- Joins a battery lead to a contact inside a two-cell AA holder. The lead is soldered on before the tag goes in.
- Datum: the axis of the eyelet that rivets it flat to the end wall. Barrel 2.5, head 5.4 across.
- The lead, 1 mm over its insulation, leaves through a 2.8 hole in the wall, 5.6 from the datum.
- The cell's bed is a round trough of 7.25 radius about the same axis.
- At the minus end a coil spring stands on the tag, reaching 4.35 from the axis. The longest cell leaves 3.8 between itself and the wall there, and the spring is 3.0 when solid.
- Current: up to 1 A.
- Two in each holder, 200,000 a year.

The tag must solder easily, carry 1 A and lie flat, so it is brass strip, pierced and then blanked. At 0.4 thick it leaves the spring 3.4, against 3.0 when solid.

The outline is a slot shape, 3.7 wide, with its two holes 5.3 apart. That distance is boxed in from both sides. The far end reaches 5.3 + 1.85 = 7.15 from the eyelet's axis, just inside the 7.25 bed. The lead's 1.0 eye starts 4.8 out, so the eye stays clear of the spring at 4.35 and of the eyelet's head at 2.7. The eye still lies over the wall's 2.8 hole, so the lead runs straight out.

The eyelet's hole is 2.6 for the 2.5 barrel. Beside it 0.55 of brass remains on each side, 0.44 mm² in all, which is ample for 1 A.

CAD program (CadQuery, mm):

```python
"""Tag. It is soldered to its lead before it goes into the holder."""

import cadquery as cq

EYELET_HOLE = 2.6
TAG_W = 3.7
TAG_L = 5.3
TAG_T = 0.4
TAG_EYE = 1

result = (
    cq.Workplane("XY")
    .center(TAG_L / 2, 0)
    .slot2D(TAG_L + TAG_W, TAG_W)
    .extrude(TAG_T)
    .cut(cq.Workplane("XY").circle(EYELET_HOLE / 2).extrude(TAG_T))
    .cut(cq.Workplane("XY").center(TAG_L, 0).circle(TAG_EYE / 2).extrude(TAG_T))
)
```
